A cleaning robot's side brush is turned by an upright motor through three gear stages. The gears stand in a trough in the chassis, and this part closes the trough and carries the motor. Datum: the motor's mounting face on its axis, x along the train, z down, in mm.

- Motor above: 20 g, 24.4 across, 6.4 pilot, two M2 threads at y ±8, stall torque 2 mN·m.
- Trough: rim at z 1.6, 27 wide with round ends about x 0 and 37.25, inside half-width 12.1.
- Chassis screws, 2.6 thread: (-15.3, 0), (25, -15.3) and (25, 15.3).
- Two 2 mm pins, fixed in the chassis, rise to z 1 at x 11.75 and z 4 at x 23.5. Their gears start at z 3.2 and 6.6.
- The output gear's upper journal, 4.1 across, reaches up to z 3.2 at x 37.25.
- Hair and dust stay out. 400,000 a year.

Motor, pins and output gear must keep their distances, so one moulded ABS plate locates them all. It is 1.6 mm thick and follows the trough's outline, with three small round ears for the screws.

The motor sits on a 6.5 mm hole round its pilot, with two screw holes beside it. Below the plate, two bosses take the pins' free ends. Their holes are 2.15 mm, because the pins are already tight in the chassis and a second tight fit would fight it. The bosses end 0.2 mm above their gears and so limit their float.

A wider boss holds the output journal in a plain bore, enough for a slow brush. Two ribs, 1.3 mm high, drop just inside the trough's walls. They stand 0.2 mm clear of the walls and shield the joint there from dust. The pins centre the plate before the screws go in: they enter their holes before the ribs reach the trough, with only 0.075 mm of play each way.

CAD program (CadQuery, mm):

```python
"""Brush cover. Carries the motor over the gear case that the chassis forms."""

from math import radians, tan
import cadquery as cq

SIDES = (-1, 1)  # left, right
THIN = 1.6
RIB = 1.2
CORE_DRAFT = 0.7
CLEAR = 2.9
PIN_FREE = 2.15
MOTOR_PILOT = 6.4
MOTOR_HOLES = 16
MODULE = 0.5
PINION_N, GEAR_N, BRUSH_N = 12, 35, 43
FIRST_GEAR = 3.2
GEAR_STEP = 3.4
END_PLAY = 0.2
STAGE = MODULE * (PINION_N + GEAR_N) / 2
PIN_BOSS = 4.2
JOURNAL = 4.1
SHAFT_PLAY = 0.2
BRUSH_CASE_R = 13.5
BRUSH_AXLE = 2 * STAGE + MODULE * (PINION_N + BRUSH_N) / 2
BRUSH_SCREWS = [(-15.3, 0), (25, -15.3), (25, 15.3)]  # from the motor, along and across the train


def lean(height, angle):
    return abs(height) * tan(radians(angle))


def post(x, root, tip, d, angle=CORE_DRAFT):
    """A drafted boss or cored hole that is d across at its tip."""
    height = abs(tip - root)
    way = cq.Vector(0, 0, 1 if tip > root else -1)
    cone = cq.Solid.makeCone(d / 2 + lean(height, angle), d / 2, height, cq.Vector(x, 0, root), way)
    return cq.Workplane(obj=cone)


def pilot(x, mouth, end, d):
    """A cored hole with its lead-in chamfer."""
    hole = cq.Workplane("XY", origin=(x, 0, end)).circle(d / 2).extrude(mouth - end)
    return hole.union(post(x, mouth, mouth - 0.5, d - 0.3, 45))


def gear_level(stage):
    return FIRST_GEAR + (stage - 1) * GEAR_STEP


def pin_level(stage):
    return 1 + (stage - 1) * 3


cover = (
    cq.Workplane("XY")
    .center(BRUSH_AXLE / 2, 0)
    .slot2D(BRUSH_AXLE + 2 * BRUSH_CASE_R, 2 * BRUSH_CASE_R)
    .extrude(THIN)
)
cover = cover.union(cq.Workplane("XY").pushPoints(BRUSH_SCREWS).circle(3.1).extrude(THIN))
cover = cover.cut(cq.Workplane("XY").pushPoints(BRUSH_SCREWS).circle(CLEAR / 2).extrude(THIN))

# Pilot hole and two M2 clearance holes for the face of a 300-size motor.
cover = cover.cut(cq.Workplane("XY").circle((MOTOR_PILOT + 0.1) / 2).extrude(THIN))
cover = cover.cut(
    cq.Workplane("XY")
    .pushPoints([(0, side * MOTOR_HOLES / 2) for side in SIDES])
    .circle(2.3 / 2)
    .extrude(THIN)
)

# Ribs along the train
rib_more = 2 * lean(1.3, 8)
ribs = (
    cq.Workplane("XY", origin=(0, 0, THIN))
    .pushPoints([(BRUSH_AXLE / 2, side * (BRUSH_CASE_R - 2.3)) for side in SIDES])
    .rect(BRUSH_AXLE - 8 + rib_more, 1.1 + rib_more)
    .extrude(1.3, taper=8)
)
cover = cover.union(ribs)

# Bosses and holes on the motor's side of the gear train
for k in (1, 2):
    x, top = k * STAGE, gear_level(k) - END_PLAY
    cover = cover.union(post(x, THIN, top, PIN_BOSS))
    cover = cover.cut(pilot(x, top, pin_level(k) - 0.1, PIN_FREE))
    if k > 1:
        cover = cover.cut(post(x, 0, pin_level(k) - RIB, 2))

journal_top = gear_level(2) - 0.5
cover = (
    cover.union(post(BRUSH_AXLE, THIN, journal_top, JOURNAL + 3))
    .cut(pilot(BRUSH_AXLE, journal_top, journal_top - 3.2, JOURNAL + SHAFT_PLAY + 0.05))
    .cut(post(BRUSH_AXLE, 0, journal_top - 4.4, JOURNAL))
)

result = cover
```
